Needed: the 5 mm hexagon key of a folding pocket tool, 100,000 a year. It swings out of the frame on an axle and is turned with the frame as a lever.

Datum: the axle's centre, with x towards the far pivot when folded.
- Axle 5.8 mm thick; 12 mm washers on both sides, 5.0 mm apart.
- Drive end to ISO 2936, 5 mm, at least 45 mm from the axle.
- Folded, it rests on top of a round stop, 7.5 mm thick, at x = 33.5, y = -0.7. Other tools lie under that stop.
- At the far pivot, x = 67, other eyes fill a radius of 7.7 mm in the same layer.
- Load: 10 N m about the shank, from a 150 N push along the axle's direction, which may also bend the shank.
- It turns under light friction on its side faces, and is used wet.

The load sizes the steel. Twisting gives 10 N m / 23 mm³ = 430 MPa, and 150 N at the eye, up to 58.5 mm from the socket, adds 600 MPa of bending where the shank enters the socket. Together they make about 960 MPa, so the key is 42CrMo4, hardened, then nickel plated against rust.

Drawn hexagon bar already has the drive's shape. It is curled soft through 280 degrees to a 6.1 mm eye, with its flats towards the washers, which gives friction a flat face. The bar is drawn 0.03 mm under 5 mm to leave room for the plating.

The shank leaves the eye on a tangent, so it lies above the pivot line and passes the tools under the stop. A reach of 58.5 mm uses the length available and still clears the far eyes by about 1.5 mm. The end is chamfered at 45 degrees to find the socket.

The part in CadQuery (millimetres):

```python
"""Hex key 5."""

from math import radians, sqrt, tan
import cadquery as cq

size, reach = 5, 58.5
BAR_UNDER = 0.03  # key bar is drawn this much under its size, so that the plated flats hold ISO 2936
EYE_BORE, EYE_WRAP = 6.1, 280  # the bar curls little tighter, and its tail ends clear of the shank
TIP_LAND = 0.95  # a key's end is chamfered to a circle of this share of its size

# Of the bar's centre line. A hexagon has its flats to the washers and a corner to the axle.
eye_radius = EYE_BORE / 2 + size / sqrt(3)

land = TIP_LAND * size
angle = 45

flat = (size - BAR_UNDER) / 2
corner = 2 * flat / sqrt(3)
hexagon = [
    (eye_radius + corner, 0),
    (eye_radius + corner / 2, flat),
    (eye_radius - corner / 2, flat),
    (eye_radius - corner, 0),
    (eye_radius - corner / 2, -flat),
    (eye_radius + corner / 2, -flat),
]

# The shank runs along x and leaves the eye on a tangent.
shank = cq.Workplane("YZ").polyline(hexagon).close().extrude(reach)
eye = cq.Workplane("YZ").polyline(hexagon).close().revolve(EYE_WRAP, (0, 0, 0), (0, 1, 0))

tip_chamfer = (
    cq.Workplane("XY", origin=(reach, eye_radius, 0))
    .polyline([(0, land / 2), (0, size), (-(size - land / 2) / tan(radians(angle)), size)])
    .close()
    .revolve(360, (0, 0, 0), (1, 0, 0))
)

result = shank.union(eye).cut(tip_chamfer)
```
